A motor spindle's housing is open at the rear, where its leads and coolant come out. The cap closes it against splashes (IP54) and carries the connections.

- Datum: the housing's rear face, 114 mm square, with two corners cut by 14 mm. The slide is on the side away from these corners.
- Bore 91 mm, with a lead-in for the seal that is 92.5 mm wide at the datum and 3 mm deep. It is free for 15 mm below the datum outside a diameter of 80 mm. Leads need the room inside that.
- M6 threads at 82 x 82 mm.
- Two 5 mm coolant ducts, 51.5 mm either side of the axis on a line parallel to the slide, each with an O-ring in the housing; 6 bar.
- Two G1/8 fittings with 6 mm thread and a 13 mm seat, pointing rearward.
- One receptacle, M16 x 1.5, stub 8 mm long, base 21 mm. It brings in 400 V. Its metal shell is bonded to the earth pin and must earth the cap.
- It must come off for service although its seal sticks.
- 200 a year.

Everything enters from one face or the other, so the cap is milled from 6061-T6 in two set-ups and anodised. The M16 thread must be masked for this and stay bare: anodising insulates, and the receptacle's shell earths the cap through that thread. Measure this bond on every cap once the receptacle is tight.

It is 12 mm thick. That holds an 8.5 mm deep G1/8 thread, whose drilling meets a short 5 mm duct from below. The fittings sit at 49.5 mm, 2 mm inside the ducts, so their 13 mm seats end 1 mm short of the side faces. For the same reason those two top edges stay square, while the others get an 8 mm bevel.

A 90.9 mm spigot centres the cap. Its groove is 1.6 mm deep to the bore and squeezes a 2 mm O-ring by 20%. Inside, an 80 mm pocket gives the leads room and leaves an 8 mm roof, equal to the receptacle's stub.

Four M6 screws sit in counterbores. Screws in two M5 threads bear on the housing's face and jack the cap off. The cap stands 3 mm back from the slide, so it never touches it.

The model, in build123d:

```python
"""Cap."""

from build123d import *

M3 = (3, 0.5)
M4 = (4, 0.7)
M5 = (5, 0.8)
M6 = (6, 1)
PORT_THREAD = (9.73, 0.907)  # ISO 228 G1/8
SOCKET_THREAD = (16, 1.5)
CLEARANCE = {M3: 3.4, M4: 4.5, M5: 5.5, M6: 6.6}
LOOSE = 0.1
EDGE = 0.5
WIDTH = 114
HALF = WIDTH / 2
CAP_T = 12
CAP_BEVEL = 8
FACET_TOP = 14
SET_BACK = 3  # the cap stands clear of the slide, which is on the -x side
SOCKET_X = -30
SOCKET_STUB, FITTING_Y = 8, 49.5
REAR_CARRIER_D = 91
GLAND_W = 2.65
GLAND_DEPTH = 1.6
GLAND_D = REAR_CARRIER_D - 2 * GLAND_DEPTH
DUCT_D = 5
DUCT_Y = 51.5
PORT_DEPTH, PORT_DRILL, PORT_DRILL_DEPTH, CAP_DUCT_L = 8.5, 8.8, 10, 2.5
SPIGOT_L, CAP_GLAND, CAP_POCKET_D = 9, -5, 80
CAP_SCREWS = GridLocations(82, 82, 2, 2).locations
CAP_CBORE = (11, 6.5)
JACK_HOLES = PolarLocations(52, 2, 65).locations


def mirrored(half):
    """An anticlockwise outline from its corners on the +y side."""
    return half + [(x, -y) for x, y in reversed(half)]


CAP_OUTLINE = mirrored([(HALF, HALF - FACET_TOP), (HALF - FACET_TOP, HALF), (SET_BACK - HALF, HALF)])


def half_section(*corners):
    """The sketch of a turned shape from its (diameter, z) corners."""
    with BuildSketch(Plane.XZ) as section:
        Polygon(*[(d / 2, z) for d, z in corners], align=None)
    return section.sketch


def ring(inner, outer, z, length, mode=Mode.ADD):
    revolve(half_section((inner, z), (outer, z), (outer, z + length), (inner, z + length)), Axis.Z, mode=mode)


def rims(piece, *corners):
    """The circular edges at these (diameter, z) corners."""
    return [e for e in piece.edges().filter_by(GeomType.CIRCLE) for d, z in corners
            if abs(2 * e.radius - d) < 1e-3 and (e.arc_center - Vector(0, 0, z)).length < 1e-3]


with BuildPart() as cap:
    with BuildSketch():
        Polygon(*CAP_OUTLINE, align=None)
    extrude(amount=CAP_T)
    chamfer(cap.edges().group_by(Axis.Z)[-1].filter_by(Axis.X, reverse=True), CAP_BEVEL)
    # Sealed spigot and room for the leads
    ring(0, REAR_CARRIER_D - LOOSE, -SPIGOT_L, SPIGOT_L)
    chamfer(rims(cap, (REAR_CARRIER_D - LOOSE, -SPIGOT_L)), EDGE)
    ring(GLAND_D, REAR_CARRIER_D, CAP_GLAND - GLAND_W / 2, GLAND_W, Mode.SUBTRACT)
    ring(0, CAP_POCKET_D, -SPIGOT_L, SPIGOT_L + CAP_T - SOCKET_STUB, Mode.SUBTRACT)
    with Locations((0, 0, CAP_T)):
        with Locations(CAP_SCREWS):
            CounterBoreHole(CLEARANCE[M6] / 2, CAP_CBORE[0] / 2, CAP_CBORE[1])
        with Locations(JACK_HOLES):  # two screws in these lift the cap off its seal
            Hole(M5[0] / 2)
        with Locations((SOCKET_X, 0)):
            Hole(SOCKET_THREAD[0] / 2)
        with GridLocations(0, 2 * FITTING_Y, 1, 2):
            CounterBoreHole(PORT_DRILL / 2, PORT_THREAD[0] / 2, PORT_DEPTH, PORT_DRILL_DEPTH)
    with GridLocations(0, 2 * DUCT_Y, 1, 2):
        Hole(DUCT_D / 2, CAP_DUCT_L)

result = cap.part
```
